- A belt-driven wheel of a pool cleaner; 80,000 a year.
- Datum: the tyre's middle plane, outward positive (mm).
- Soft tyre: seat 169.4 across and 24.4 wide, lips 157 across; stretched on.
- Fixed 8 mm axle with two 19 × 6 bearings: one ends at +3.5, the other starts at −36.6. A 12 mm clip sits outside the outer one.
- Belt pulley from −36.6 to −23.2: bore tapering from 23.65 to 24.02, with three keyways, 1.6 wide at the mouth and 1.35 deep.
- Snap cap: 32 mm rim seated at +10, bead 29.9 across at +6.2.
- The cleaner's side wall starts at −18; the hub passes a notch 33 wide.
- Loads: 2.2 N m; belt pull of 102 N at −34 or −27; 30 N at the tyre.
- Sun and chlorinated water.

Belt and tyre load the wheel 27 to 34 mm apart, so the bearings sit under them: centres at −33.6 for the belt and +0.5 for the tyre. Little load is left to tilt the wheel.

ASA stands the sun. The bearing seats open toward opposite ends, so each half of the mould forms one. They are 18.94 mm across, a light press fit. The 24 mm hub keeps about 2.4 mm of wall round the inner bearing and 2.9 mm round the outer one. Three keys, 1.2 mm high, carry the 2.2 N m, so the press fit of the pulley need not.

The rim measures at least 170.6 mm, 1.2 mm over the tyre's seat, and holds the tyre by stretch. A dished disc with 2.3 mm of wall joins rim and hub, with three swirling ribs on its face. Untrimmed, the feet of these ribs would come through the disc's back between 23 and 33 mm from the axis, by 0.7 mm or more near the crown, and their leaning flanks would undercut the mould there by about 0.3 mm. They would come through again near the rim, between about 73 and 77 mm. So each rib is cut off along the disc, 0.3 mm or more inside its back, which stays smooth. The 30 mm recess has room for the clip, and its 0.3 mm bead holds the cap.

The part in CadQuery (millimetres):

```python
"""Double-side wheel."""

import math
import cadquery as cq

WALL = 2.3
LEAST_DRAFT = 0.75
CORNER_R, ROOT_R = 1.2, 0.6  # inside corners between moulded walls, and at the roots of ribs and bosses
GATE_ROOM = 0.6  # for the stub that a gate leaves
TYRE_D = 175
TYRE_W = 30
TYRE_LIP_D = 157
TYRE_WALL = 2.8  # thin enough to strip off its core
TYRE_SEAT_D, TYRE_STRETCH = TYRE_D - 2 * TYRE_WALL, 0.6  # the rim's radius is so much larger than the tyre's seat
RIGHT_Y = 92
DISH_D, DISH_Z, CROWN_D, CROWN_Z = 140, 6.5, 84, 11.5
SWIRL_COUNT, SWIRL_H, SWIRL_FLANK = 3, 2.1, 1.5
SWIRL_INNER = [(-44, -64), (-45, -52), (-37, -36), (-21, -27), (-3, -24), (15, -26), (35, -28), (54, -24), (68, -16), (77, -9)]
SWIRL_OUTER = [(-40, -66), (-41, -53), (-34, -42), (-19, -35), (-3, -33), (15, -35), (33, -37), (52, -33), (68, -22), (76, -14)]
CAP_D, CAP_FLOOR_Z, CAP_RIM_Z, CAP_BEAD_Z, CAP_BEAD = 32, 3.5, 10, 6.5, 0.3
DOUBLE_HUB_D = 24
HUB_RIB = 1.5
FRAME_RIGHT = 53
BEARING_PRESS = 0.06
BIG_BEARING = (19, 11.5, 6)
PULLEY_W = 12.2
PULLEY_FLANGE_T = 1.2
SHIELD_T = 2.4
UP = (0, 0, 1)
PULLEY_Y = FRAME_RIGHT + SHIELD_T


def tan(degrees):
    return math.tan(math.radians(degrees))


def spin(points):
    """Revolves a (radius, height) outline about the Z axis; a third number rounds that corner, except the first."""
    corners = [cq.Vector(p[0], p[1]) for p in points]
    profile = cq.Workplane("XZ").moveTo(corners[0].x, corners[0].y)
    for k, point in enumerate(points[1:], 1):
        here, before, after = corners[k], corners[k - 1], corners[(k + 1) % len(points)]
        if len(point) < 3:
            profile = profile.lineTo(here.x, here.y)
            continue
        back, on = (before - here).normalized(), (after - here).normalized()
        half = back.getAngle(on) / 2
        leg, sag = point[2] / math.tan(half), point[2] / math.sin(half) - point[2]
        start, middle, end = here + back * leg, here + (back + on).normalized() * sag, here + on * leg
        profile = profile.lineTo(start.x, start.y).threePointArc((middle.x, middle.y), (end.x, end.y))
    return profile.close().revolve(360, (0, 0, 0), (0, 1, 0))


RIM_HALF = TYRE_W / 2 - TYRE_WALL
DISC_BACK = CAP_FLOOR_Z - WALL
CAP_SEAT_R = CAP_D / 2 + GATE_ROOM  # the cap is gated at its rim
WHEEL_FACE = [(CAP_SEAT_R, CROWN_Z), (CAP_D / 2 + 3, CROWN_Z, 8), (CROWN_D / 2, DISH_Z, 60), (DISH_D / 2, DISH_Z), (DISH_D / 2 + 0.5, DISH_Z + 2), (TYRE_LIP_D / 2 - 1, RIM_HALF)]


def face_z(r):
    """The height of the wheel's outer face at the radius r."""
    return next((a[1] + (b[1] - a[1]) * (r - a[0]) / (b[0] - a[0]) for a, b in zip(WHEEL_FACE, WHEEL_FACE[1:]) if r <= b[0]), RIM_HALF)


def swirl():
    """One S-shaped rib with sloping flanks, which follows the wheel's face from rim to rim."""
    sections = []
    for inner, outer in zip(map(cq.Vector, SWIRL_INNER), map(cq.Vector, SWIRL_OUTER)):
        width, levels = (outer - inner).Length, [face_z(p.Length) for p in (inner, outer)]
        flank, foot = min(SWIRL_FLANK, width / 4), min(levels) - 1.2
        tops = [min(z + SWIRL_H, RIM_HALF + 0.8) for z in levels]
        across = cq.Plane(inner, outer - inner, (outer - inner).cross(cq.Vector(UP)))
        corners = [(-flank / 2, foot), (width + flank / 2, foot), (width - flank, tops[1]), (flank, tops[0])]
        sections.append(cq.Workplane(across).polyline(corners).close().val())
    r = (TYRE_LIP_D - 3) / 2
    within = spin([(0, 0), (r, 0), (r - TYRE_W * tan(2), TYRE_W), (0, TYRE_W)])
    under_face = [(r, z - WALL + 0.3, *corner) for r, z, *corner in WHEEL_FACE]  # just inside the disc's back
    below = spin([(CAP_SEAT_R, 0), *under_face, (WHEEL_FACE[-1][0], 0)])
    return cq.Workplane(obj=cq.Solid.makeLoft(sections)).intersect(within).cut(below)  # so that no foot comes through it


def wheel_disc():
    """Rim, dished disc with its three swirling ribs, and the recess for the cap."""
    seat, recess, rib = TYRE_SEAT_D / 2 + TYRE_STRETCH, CAP_D / 2 - 1, swirl()
    disc = spin([(0, CAP_FLOOR_Z), (recess - 0.3, CAP_FLOOR_Z, ROOT_R), (recess, CAP_BEAD_Z - 0.3), (recess - CAP_BEAD, CAP_BEAD_Z + 0.2), (recess, CAP_BEAD_Z + 1.2), (recess + 0.15, CAP_RIM_Z),
                 (CAP_SEAT_R, CAP_RIM_Z), *WHEEL_FACE, (seat + 0.4, RIM_HALF), (seat, -RIM_HALF), (seat - 2, -RIM_HALF), (seat - 2.35, RIM_HALF - WALL - 0.5), (seat - 2.9, RIM_HALF - WALL),
                 (TYRE_LIP_D / 2 + 0.5, RIM_HALF - WALL), (DISH_D / 2 + 1, DISH_Z - WALL, 2), (CROWN_D / 2, DISH_Z - WALL, 60), (CAP_D / 2 + 2.2, CROWN_Z - WALL - 0.2, CORNER_R),
                 (recess + 2.2, DISC_BACK + 3), (recess + 2.1, DISC_BACK), (0, DISC_BACK)])
    for k in range(SWIRL_COUNT):
        disc = disc.union(rib.rotate((0, 0, 0), UP, k * 360 / SWIRL_COUNT))
    return disc


def radial_ribs(count, r0, r1, thick, wide, narrow):
    return (
        cq.Workplane("XY", origin=(0, 0, wide))
        .polarArray((r0 + r1) / 2, 0, 360, count)
        .rect(r1 - r0, thick)
        .extrude(narrow - wide, taper=LEAST_DRAFT)
    )


HUB_END = PULLEY_Y - RIGHT_Y
PULLEY_L = PULLEY_W + PULLEY_FLANGE_T
HUB_KEYS, KEY_H = 3, 1.2

r, seat, width = DOUBLE_HUB_D / 2, (BIG_BEARING[0] - BEARING_PRESS) / 2, BIG_BEARING[2]
shoulder = HUB_END + PULLEY_L
hub = spin([(0, DISC_BACK + 1), (r + 0.45, DISC_BACK + 1), (r + 0.05, shoulder), (r - 0.13, HUB_END + 0.5), (r - 0.5, HUB_END), (0, HUB_END)])
hub_root = cq.selectors.BoxSelector((-r - 1, -r - 1, DISC_BACK - 0.1), (r + 1, r + 1, DISC_BACK + 0.1), boundingbox=True)
bore = spin([(0, CAP_FLOOR_Z + 1), (seat + 0.5, CAP_FLOOR_Z + 1), (seat, CAP_FLOOR_Z - 1.8), (seat, CAP_FLOOR_Z - width), (seat - 0.8, CAP_FLOOR_Z - width), (seat - 1.25, HUB_END + width),
             (seat, HUB_END + width), (seat, HUB_END + 1.8), (seat + 0.5, HUB_END - 1), (0, HUB_END - 1)])  # seats for two 698 bearings
wheel = (
    wheel_disc()
    .union(hub)
    .edges(hub_root)
    .fillet(CORNER_R)
    .union(radial_ribs(HUB_KEYS, r - 1, r + 3, HUB_RIB + 0.4, DISC_BACK + 0.5, shoulder))
    .union(radial_ribs(HUB_KEYS, r - 1, r + KEY_H, HUB_RIB - 0.1, shoulder, HUB_END + 1))
    .cut(bore)
)

result = wheel
```
